- Body of a servo motor: grips the stator, joins two end shields, and sheds about 267 W into still air at 40 °C.
- Datum: front joint face and shaft axis; x right, y up, seen from the front. The rear joint is 271 mm behind.
- Stator: steel block 100.1 to 100.2 mm across, from 14 to 214 mm behind the datum. It must stay gripped at 108 °C; peak torque 19.7 N m. A 3 × 20 pin clocks it, on radius 49.8 at 300°.
- Shields: spigots 102.92 mm across, 4 long, at both ends.
- M5 screws reaching 12 mm in: front (±25.5, ±53) and (±53, ±25.5); rear (±51, ±25).
- Rear dowel: 4 mm, 6 deep, at (25.5, −52).
- Nameplate screws: 2.5 mm, 72 along × 52 up, centred 227.5 behind the datum on the −x side.
- Outside within 122 mm square.
- 1,500 a year.

Heat and a constant section over 271 mm point to an extrusion in 6063-T6. Casting would need draft that thin fins can't take.

The section is 116 square with seven grooves a face, 3.4 wide. Their floors follow a radius of 53.5, which leaves about 3.5 of wall round the stator. Solid lands beside the grooves take the M5 threads. The corners are scooped to R26, which saves 2,124 mm² × 271 × 2.7 g/cm³ = 1.6 kg.

The bore is extruded at 98 and turned to 100 M7 for the stator; the step left at 214 is its stop. Interference is 0.10 to 0.235, and the loosest fit still exceeds the 0.097 by which aluminium outgrows steel at 108 °C. At 170 °C the seat opens by 0.345, so the stator drops in. A groove in the extrusion takes half of the pin.

Registers of 103, 5 deep, centre both shields.

The body alone misses the 267 W. Painted black on the outside only, and at 108 °C, 68 K above the air, its 0.19 m² of surface gives off 84 W by convection at 6.5 W/m²K, and its 0.11 m² of outline 64 W by radiation at 8.6 W/m²K: about 150 W at best, some 120 W short. But still air hardly moves in grooves 3.4 wide. Counted on the outline alone, convection takes 0.11 × 6.5 × 68 = 49 W, and the body gives off 113 W. The shields' 0.06 m² adds some 60 W, which makes 173 W. A larger section doesn't cure it: the full 122 square has 0.132 m² of outline, which radiates 77 W, and the other 190 W would take 0.43 m² of surface at 6.5 W/m²K, over twice this body's. In grooves that deep and close, still air stagnates and carries off less. So the lead engineer must choose before the body is made: either the front shield bolts to a metal machine face that draws off the last 95 W, or the motor's load comes down until it loses no more than 170 W. Above 111 °C the loosest fit no longer grips.

The model, in CadQuery:

```python
"""Housing. z = 0 is the front joint face, and z points to the front.

STACK_Z, STACK_END_Z and PLATE_Z are measured from the motor's flange face, FRONT_LENGTH in front of that.
"""

from math import cos, radians, sin, sqrt
import cadquery as cq

BODY = 116
HOUSING_LENGTH = 271
SCALLOP_R = 26
GROOVES, GROOVE_PITCH, GROOVE_WIDTH = 7, 5.8, 3.4
GROOVE_FLOOR_R = 53.5  # the grooves' floors follow the bore
GROOVE_PLACES = [(k - (GROOVES - 1) / 2) * GROOVE_PITCH for k in range(GROOVES)]
FIN_TIP_R = 0.6
EXTRUDED_BORE, STATOR_SEAT = 98, 100
REGISTER_D, REGISTER_DEPTH = 103, 5
LEAD_IN = 0.5
STATOR_PIN, STATOR_PIN_R, STATOR_PIN_ANGLE = (3, 20), 49.8, 300  # lies half in the stack and half in an extruded groove; it clocks the stator
FRONT_LENGTH = 55
FRONT_TIES = [(sx * a, sy * b) for a, b in ((25.5, 53), (53, 25.5)) for sx in (1, -1) for sy in (1, -1)]
TIE_THREAD, TIE_DRILL = 15, 18  # depths in the housing
STACK_Z = -69
STACK_LENGTH = 200
STACK_END_Z = STACK_Z - STACK_LENGTH
REAR_TIES = [(sx * 51, sy * 25) for sx in (1, -1) for sy in (1, -1)]
DOWEL_AT, DOWEL_D, DOWEL_LENGTH = (25.5, -52), 4, 12
PLATE_HOLES = (72, 52)
PLATE_Z = -282.5
DRIVE_SCREW_HOLE = 2.2
DRIVE_SCREW_DEPTH = 3.2


def polar(r, angle):
    return r * cos(radians(angle)), r * sin(radians(angle))


def square(side, depth=None):
    return [(sx * side / 2, sy * (depth or side) / 2) for sx in (1, -1) for sy in (1, -1)]


def turned(points):
    """A turned shape from (diameter, z) corners, revolved about Z."""
    return cq.Workplane("XZ").polyline([(d / 2, z) for d, z in points]).close().revolve(360, (0, 0), (0, 1))


def blind_hole(d, depth, thread=0, thread_depth=0):
    """A drilled or tapped hole from z = 0 down, with the drill's point, to subtract."""
    mouth = [(thread, 0), (thread, -thread_depth), (d, -thread_depth)] if thread else [(d, 0)]
    return turned([(0, 0), *mouth, (d, -depth), (0, -depth - 0.18 * d)])


STATOR_PIN_AT = polar(STATOR_PIN_R, STATOR_PIN_ANGLE)


def groove_floor(across):
    return sqrt(GROOVE_FLOOR_R ** 2 - across ** 2)


STATOR_STOP = STACK_END_Z + FRONT_LENGTH
HOUSING_FRONT_BORE = [(REGISTER_D + 2 * LEAD_IN, 0), (REGISTER_D, -LEAD_IN), (REGISTER_D, -REGISTER_DEPTH), (STATOR_SEAT + 1, -REGISTER_DEPTH),
                      (STATOR_SEAT, -REGISTER_DEPTH - 1), (STATOR_SEAT, STATOR_STOP), (EXTRUDED_BORE - 1, STATOR_STOP)]
HOUSING_REAR_BORE = [(REGISTER_D + 2 * LEAD_IN, -HOUSING_LENGTH), (REGISTER_D, LEAD_IN - HOUSING_LENGTH), (REGISTER_D, REGISTER_DEPTH - HOUSING_LENGTH),
                     (EXTRUDED_BORE - 1, REGISTER_DEPTH - HOUSING_LENGTH)]
DRIVE_SCREWS = [(-BODY / 2, up, PLATE_Z + FRONT_LENGTH + along) for along, up in square(*PLATE_HOLES)]


def closed(bore):
    """A bore's profile, closed along the axis."""
    return [(0, bore[0][1]), *bore, (0, bore[-1][1])]


# extruded body
housing = (
    cq.Workplane("XY")
    .rect(BODY, BODY)
    .extrude(-HOUSING_LENGTH)
    .pushPoints(square(BODY))
    .circle(SCALLOP_R)
    .cutBlind(-HOUSING_LENGTH)
)
grooves = (
    cq.Workplane("XY")
    .pushPoints([(groove_floor(across) + 10, across) for across in GROOVE_PLACES])
    .slot2D(20, GROOVE_WIDTH)
    .extrude(-HOUSING_LENGTH)
)
for angle in (0, 90, 180, 270):
    housing = housing.cut(grooves.rotate((0, 0, 0), (0, 0, 1), angle))
housing = (
    housing.edges("|Z")
    .filter(lambda e: max(abs(e.Center().x), abs(e.Center().y)) > BODY / 2 - 0.01)
    .fillet(FIN_TIP_R)
    .pushPoints([(0, 0)])
    .circle(EXTRUDED_BORE / 2)
    .cutBlind(-HOUSING_LENGTH)
    .pushPoints([STATOR_PIN_AT])
    .circle(STATOR_PIN[0] / 2)
    .cutBlind(-HOUSING_LENGTH)
)

# turned bores
housing = housing.cut(turned(closed(HOUSING_FRONT_BORE))).cut(turned(closed(HOUSING_REAR_BORE)))

# holes in the front, the rear and the side
tapped = blind_hole(4.2, TIE_DRILL, 5, TIE_THREAD)
for at in FRONT_TIES:
    housing = housing.cut(tapped.translate((*at, 0)))
rear_tapped = tapped.rotate((0, 0, 0), (1, 0, 0), 180)
for at in REAR_TIES:
    housing = housing.cut(rear_tapped.translate((*at, -HOUSING_LENGTH)))
dowel_hole = blind_hole(DOWEL_D, DOWEL_LENGTH / 2 + 2).rotate((0, 0, 0), (1, 0, 0), 180)
housing = housing.cut(dowel_hole.translate((*DOWEL_AT, -HOUSING_LENGTH)))
plate_hole = blind_hole(DRIVE_SCREW_HOLE, DRIVE_SCREW_DEPTH).rotate((0, 0, 0), (0, 1, 0), -90)
for at in DRIVE_SCREWS:
    housing = housing.cut(plate_hole.translate(at))

result = housing
```
